- Job: the top deck of a camera drone, carrying its radio units above the electronics.
- Datum: the aircraft's vertical axis; x to the side, y to the rear.
- Stands on four posts at x ±86.6, y ±64.7. Their tops are 7.6 mm across and take M3 screws from above.
- A mast with a 32 mm foot stands on the axis. Three M3 screws enter it from below on an 11.5 mm radius, the first toward +y. A cable drops through its 9 mm bore.
- Taped underneath: a receiver of 50 × 28 mm centred at (44, −51) and turned 37°, and a modem of 26 × 40 mm at (40, 52) with its antenna built in.
- Load: under 100 g in all, with rotor vibration.
- Room: battery packs stand beyond x ±115.
- Outdoors, dry. 200 a year.

The load is tiny, so the sheet only has to join four posts and a mast without shielding the modem, whose antenna lies beneath it. Metal would do that. I use 2 mm phenolic laminate, which does not conduct, and rout it in one setting.

The outline is 184 × 158 mm. It widens at the corners to put 3.8 mm of sheet outside each post hole, and narrows to 160 mm between them. Post and mast holes are 3.2 mm, a close fit for M3. The middle hole is 10 mm, so its edge stays clear of the cable in the 9 mm bore.

Twenty-four slots of 40 × 7 mm take out 24 × 270 × 2 mm³, about 17 g. The bars left between them are 7 mm wide, enough for taping the units on. All outside corners are rounded to 5 mm.

CAD program (build123d, mm):

```python
"""Top tray."""

import math
from build123d import *

def polar(radius, angle):
    return radius * math.cos(math.radians(angle)), radius * math.sin(math.radians(angle))


def circle_of(radius, count, start=0):
    return [polar(radius, start + 360 * k / count) for k in range(count)]


def corners(x, y):
    return [(x, y), (-x, y), (-x, -y), (x, -y)]


def swung(points, *angles):
    """The points, turned about the origin by each of the angles."""
    return [polar(math.hypot(x, y), math.degrees(math.atan2(y, x)) + a) for a in angles for x, y in points]


def both_x(half):
    """The points and their mirror images in x, in order round an outline."""
    return half + [(-x, y) for x, y in reversed(half) if x]


M3_CLOSE = 3.2
CLAMP_SCREW = 15.5
HUB_CLAMPS = (49, 107)
TRAY_T = 2
POST_HOLES = corners(*swung([(HUB_CLAMPS[1], -CLAMP_SCREW)], 45)[0])
MAST_BORE = 9
MAST_SCREWS = circle_of(11.5, 3, 90)


def outline(points, radius=0):
    """A polygon with rounded corners."""
    area = sum(a[0] * b[1] - a[1] * b[0] for a, b in zip(points, points[1:] + points[:1]))
    with BuildSketch(mode=Mode.PRIVATE) as sketch:
        Polygon(*(points if area > 0 else points[::-1]), align=None)
        if radius:
            fillet(sketch.vertices(), radius)
    return sketch.sketch


def discs(points, d):
    with BuildSketch(mode=Mode.PRIVATE) as sketch:
        Circle(d / 2)
    return Sketch([Pos(*p) * sketch.face() for p in points])


def slots(points, length, width, angle=0):
    with BuildSketch(mode=Mode.PRIVATE) as sketch:
        with Locations(*points):
            SlotOverall(length, width, rotation=angle)
    return sketch.sketch


def pad(sketch, start, end, plane=Plane.XY, taper=0, mode=Mode.ADD):
    extrude(plane.offset(start) * sketch, abs(end - start), dir=plane.z_dir * math.copysign(1, end - start), taper=taper, mode=mode)


def pocket(sketch, start, end, plane=Plane.XY, taper=0):
    pad(sketch, start, end, plane, taper, Mode.SUBTRACT)


def holes(points, d, start, end, plane=Plane.XY):
    pocket(discs(points, d), start, end, plane)


CENTRE = [(0, 0)]

with BuildPart() as tray:
    pad(outline(both_x([(45, -79), (92, -72), (92, -56), (80, -40), (80, 40), (92, 56), (92, 72), (45, 79)]), 5), 0, TRAY_T)
    pocket(slots([p for x in (26, 40, 54, 68) for p in corners(x, 48)], 40, 7, 90), 0, TRAY_T)
    pocket(slots(both_x([(x, 0) for x in (26, 40, 54, 68)]), 40, 7, 90), 0, TRAY_T)
    holes(POST_HOLES + MAST_SCREWS, M3_CLOSE, 0, TRAY_T)
    holes(CENTRE, MAST_BORE + 1, 0, TRAY_T)

result = tray.part
```
